We need the long member of a welding robot's upper arm. Its two end pieces have shoulders 560 mm apart; each reaches 32 mm inside, is turned to suit the bore and is bonded there. A 4 mm pin in each end piece, 16 mm from the shoulder, sets the angle between the two ends, and both pins lie in one line. The member carries a bending moment of 200 N m on average and 430 N m at peak, and twists with as much. Under the 200 N m its ends may tilt by no more than 1 mrad to each other, since 1 mrad moves the torch 1.3 mm. Clamps on the folded forearm pass 83 mm from its axis, and a cable runs inside. It works among spatter and dust, and 300 a year are wanted.

Stiffness settles this part. A 120 × 3 tube in aluminium 6061-T6 has a second moment of 1.89 × 10⁶ mm⁴ and tilts by 200,000 × 560 / (70,000 × 1.89 × 10⁶) = 0.85 mrad. With a 2 mm wall it would be 1.24 mrad, over the limit. Strength is no issue: 430 N m gives 14 MPa. At 60 mm radius it also leaves 23 mm to the forearm's clamps.

Drawn tube is round and even enough to bond without machining the bore. It is sawn, and its ends are squared to 560 mm, because they butt on the shoulders and so set the arm's length and straightness.

Two 4.1 mm holes, 16 mm from either end and on one line, pass through one wall only. They are reamed, as they alone set the angle between the ends. Black paint covers the outside.

CAD program (FreeCAD, mm):

```python
"""Upper arm tube."""

import FreeCAD as App
import Part
from FreeCAD import Vector

UPPER_ARM = 900  # J2 to J3
DOWEL_PLAY = 0.1
SHOULDER_NECK, ELBOW_NECK = 98, 80  # joint's axis to the neck's seam
UPPER_TUBE_R = 60
TUBE_WALL = 3
ROOT_LENGTH = 130
UPPER_COLLAR = 32
TUBE_LAP = 32
TUBE_PIN = (4, 6)  # diameter and length; flush with the skin, it clocks a tube's end
UPPER_TUBE = UPPER_ARM - SHOULDER_NECK - ROOT_LENGTH - UPPER_COLLAR - ELBOW_NECK


def ring(bore, d, width):
    return Part.makeCylinder(d / 2, width).cut(Part.makeCylinder(bore / 2, width))


def pin_place(tube_r, z, side=-1):
    """On a tube's skin, on that side along x, with z pointing outward."""
    return App.Placement(Vector(side * tube_r, 0, z), App.Rotation(Vector(0, 1, 0), side * 90))


def tube_pins(r, length):
    return [pin_place(r, z) for z in (TUBE_LAP / 2, length - TUBE_LAP / 2)]


def arm_tube(r, length):
    """Drawn tube to EN 754-7. Its squared ends butt on the shoulders of the end pieces, and two pins in line set the angle between these."""
    tube = ring(2 * (r - TUBE_WALL), 2 * r, length)
    for place in tube_pins(r, length):
        hole = Part.makeCylinder((TUBE_PIN[0] + DOWEL_PLAY) / 2, TUBE_WALL + 2, Vector(0, 0, -TUBE_WALL - 1))
        hole.Placement = place
        tube = tube.cut(hole)
    return tube


result = arm_tube(UPPER_TUBE_R, UPPER_TUBE)
Part.show(result)
```
